Each half of a toy robot's chest is covered by an armour plate, held 6.4 mm in front of the torso by two M4 screws with nuts behind. Taking the outer screw as datum, the inner one is 10 mm nearer the robot's midline and 10 mm higher; the midline itself is 20 mm away, the belly armour reaches to 13.5 mm below the datum, and the head's chin is 17.1 mm above it. The plate is handled by children indoors and may be pulled at a corner with 5 N when the robot is picked up. Left and right together come to 40,000 a year.

Left and right are mirror images. A flat plate can be turned over, so one die makes both, provided both faces are painted. It is blanked from 0.76 mm DC01 steel, tumbled and painted yellow.

The plate is 30 mm wide, 15 to each side of the outer screw, which leaves 5 mm to the midline and a 10 mm gap between the halves. It reaches 16 mm up and 12 down, inside the chin and the belly armour. The lower edge is sloped and rounded to look like a breastplate.

The worst pull is at the upper outer corner, 21 mm from the line through the two screws: 5 × 21 = 105 N mm. Along that line about 25 mm of metal is left beside the holes, or 2.4 mm³, so the stress is 44 MPa. Corners have a 2.5 mm radius.

CAD program (build123d, mm):

```python
"""Chest plate."""

from build123d import *

PITCH = 10
SHEET = 0.76  # 22 gauge strip
HOLE = 4.3  # clearance for M4 (ISO 273, fine series)
CHEST = [(-15, -9, 2.5), (-8, -12, 8), (2, -12, 8), (15, -7, 2.5), (15, 16, 2.5), (-15, 16, 2.5)]
CHEST_HOLES = [(0, 0), (-PITCH, PITCH)]


def outline(corners):
    """A sketch through corners (x, y, radius)."""
    with BuildSketch() as sketch:
        Polygon(*[(x, y) for x, y, _ in corners], align=None)
        for x, y, radius in corners:
            if radius:
                fillet(sketch.vertices().sort_by_distance((x, y, 0))[0], radius)
    return sketch.sketch


corners = CHEST
holes = CHEST_HOLES
windows = ()

with BuildPart() as plate:
    extrude(outline(corners), SHEET, dir=(0, 0, 1))
    for window in windows:
        extrude(outline(window), SHEET, dir=(0, 0, 1), mode=Mode.SUBTRACT)
    with Locations(*holes):
        Hole(HOLE / 2)

result = plate.part
```
